- The link of a robot arm between the joint that rolls it and the wrist joint; the wiring runs inside.
- Datum: the rolling joint's face, z = 0. The wrist joint's shoulder lies at z = 380.5 on the same axis.
- Rolling joint: ring 115 mm outside, socket 107 mm in bore and 10.8 mm deep, eighteen radial M3 screws 5.75 mm behind the face, from 10°. Keyway 3 mm wide at 0°.
- Wrist joint: 88 mm outside, with a spigot 79.96 mm across and 10.5 mm long. It has ten radial M3 threads 5.75 mm from its shoulder, from 18°, and a 3 mm key at 0°, 1.4 mm proud.
- A rubber band 8.5 mm wide hides the wrist's screws, starting 1.5 mm from the joint.
- Wiring: plugs need a 15 mm way.
- Load: 157 Nm bending and 157 Nm twisting at peak. Its weight counts against the payload.
- 1,000 a year.

The two joints differ in size, and weight matters more the further out it sits. So the tube falls from 115 mm to an 81 mm waist and widens again to 88 mm for the wrist. The inside follows with a 4.5 mm wall. Just inside the larger end it is 103 mm wide, against 97 mm at the mouth, so a steel core would not come out. I cast it in A356 in a permanent mould round a sand core, then machine both ends.

If the whole 157 Nm bent the waist, the stress would be 157,000 × 40.5 / 794,000 = 8 MPa. The wall is therefore set by casting and stiffness, not strength.

The end at the rolling joint is a spigot 106.96 mm across with a 5 mm wall, threaded for the radial screws and drilled for a 3 mm key pin. The wrist end is a socket of 80 mm bore, with a keyway and ten countersunk holes. These lie 0.05 mm off the threads, so the screws pull the shoulders together. A groove 0.8 mm deep keeps the rubber band in place.

CAD program (FreeCAD, mm):

```python
"""Forearm."""

import FreeCAD as App
import Part
from FreeCAD import Vector

FOREARM = 512
LEAD_IN = 0.5
FIT = 0.02  # play of a pilot or a bonded seat, a side
SPIGOT_FIT = 0.02  # play of a spigot between two links, a side, turned to H7/g6
DRAW = 0.05  # a collar's countersinks lie that much further from the shoulder than its threads, so that the cones pull the shoulder tight
KEYWAY_DEPTH = 1.6
CLEARANCE = {2: 2.4, 2.5: 2.9, 3: 3.4, 4: 4.5, 5: 5.5, 6: 6.6, 8: 9, 10: 11}
CAST_STOCK = 1.5
RIM = 1.5  # the bright rim beside each seam band
BAND_THICK = 0.8
RUN_GAP = 0.5


class Collar:
    """Where two links meet: a keyed spigot in a socket, and radial screws under a seam band. The faces are dry, and hold 1200 N at an M4 and 650 N at an M3."""

    def __init__(c, r, screw, count):
        c.r, c.screw, c.count = r, screw, count
        c.band = 2.5 * screw + 1
        c.length = RIM + c.band + RUN_GAP
        c.spigot_r = r - 2.5 - screw / 2
        c.bore_r = c.spigot_r - 2 - screw
        c.head_r = r - BAND_THICK - 0.1
        c.screw_length = 2 * screw + 2


ELBOW_COLLAR = Collar(57.5, 3, 18)
WRIST_COLLAR = Collar(44, 3, 10)

ELBOW_TEE = 63
WRIST_NECK = 58  # from the joint's axis to the neck's shoulder
TUBE_WALL = 4.5
FORE_TUBE = FOREARM - ELBOW_TEE - ELBOW_COLLAR.length - WRIST_NECK
FORE_WAIST = ((52, 70), (43.5, 185), (40.5, 280))


def half_section(*points):
    """A closed outline of (radius, z), to be revolved about z. A list among the points is a smooth curve."""
    runs = [p if isinstance(p, list) else [p] for p in points]
    runs = [[Vector(r, 0, z) for r, z in run] for run in runs]
    edges = []
    for run, following in zip(runs, runs[1:] + runs[:1]):
        if len(run) > 1:
            curve = Part.BSplineCurve()
            curve.interpolate(run)
            edges.append(curve.toShape())
        edges.append(Part.makeLine(run[-1], following[0]))
    return Part.Face(Part.Wire(edges))


def revolve(section):
    return section.revolve(Vector(0, 0, 0), Vector(0, 0, 1), 360)


def at(x, y, z):
    return App.Placement(Vector(x, y, z), App.Rotation())


def radial(turn, r, z):
    """A place on a cylinder, with its z pointing outward."""
    turned = App.Placement(Vector(0, 0, 0), App.Rotation(Vector(0, 0, 1), turn))
    return turned * App.Placement(Vector(r, 0, z), App.Rotation(Vector(0, 1, 0), 90))


def plain_hole(d, depth):
    return Part.makeCylinder(d / 2, depth, Vector(0, 0, -depth))


def countersunk_hole(d, depth, above=0.3):
    """For an ISO 10642 head that lies flush with z = 0."""
    head_r, r = 1.12 * d, CLEARANCE[d] / 2
    return revolve(half_section((0, above), (head_r + above, above), (r, r - head_r), (r, -depth), (0, -depth)))


def cut(body, cutter, places):
    return body.cut([cutter.transformed(place.toMatrix()) for place in places])


def collar_screws(c, place):
    """The heads of a collar's screws. place: the spigot's shoulder, with z along the spigot and x toward its key."""
    return [place * radial(360 * (k + 0.5) / c.count, c.head_r, RIM + c.band / 2) for k in range(c.count)]


def collar_key(c, place):
    return place * radial(0, c.spigot_r, RIM + c.screw / 2 + 1)


def cut_spigot_threads(body, c, place):
    return cut(body, plain_hole(c.screw, c.screw_length + 1), [*collar_screws(c, place), collar_key(c, place)])


def keyway_length(c):
    return RIM + c.screw + 3


def cut_socket_holes(body, c, place):
    body = cut(body, countersunk_hole(c.screw, c.screw + 1), collar_screws(c, place * at(0, 0, DRAW)))
    width = c.screw + FIT
    keyway = Part.makeBox(c.spigot_r + KEYWAY_DEPTH, width, keyway_length(c), Vector(0, -width / 2, 0))
    return cut(body, keyway, [place])


def spigot_corners(c):
    return (c.spigot_r - SPIGOT_FIT, 0), (c.spigot_r - SPIGOT_FIT, c.length - LEAD_IN), (c.spigot_r - SPIGOT_FIT - LEAD_IN, c.length)


FLIP = App.Placement(Vector(0, 0, 0), App.Rotation(Vector(1, 0, 0), 180))


def socket_outside(c):
    """The end of a tube that takes a spigot: its rim and the groove for the seam band."""
    return [(c.r, 0), (c.r, RIM), (c.r - BAND_THICK, RIM), (c.r - BAND_THICK, RIM + c.band)]


def socket_inside(c):
    return [(c.spigot_r + LEAD_IN, 0), (c.spigot_r, LEAD_IN), (c.spigot_r, c.length + RUN_GAP), (c.spigot_r - CAST_STOCK, c.length + RUN_GAP)]


def far_end(points, length):
    return [(r, length - z) for r, z in points]


def forearm_curves():
    a, b = ELBOW_COLLAR, WRIST_COLLAR
    return ([(a.r, 0), *FORE_WAIST, (b.r, FORE_TUBE - RIM - b.band)],
            [(a.r - TUBE_WALL - 1.5, 14), *[(r - TUBE_WALL, z) for r, z in FORE_WAIST], (b.spigot_r - CAST_STOCK, FORE_TUBE - b.length - 2)])


a, b = ELBOW_COLLAR, WRIST_COLLAR
outside, inside = forearm_curves()
top = far_end(socket_outside(b)[::-1] + socket_inside(b), FORE_TUBE)
tube = revolve(half_section(outside, *top, inside[::-1], (a.bore_r, 3), (a.bore_r, -a.length), *far_end(spigot_corners(a), 0)[::-1]))
tube = cut_spigot_threads(tube, a, FLIP)
tube = cut_socket_holes(tube, b, at(0, 0, FORE_TUBE) * FLIP)

result = tube
Part.show(result)
```
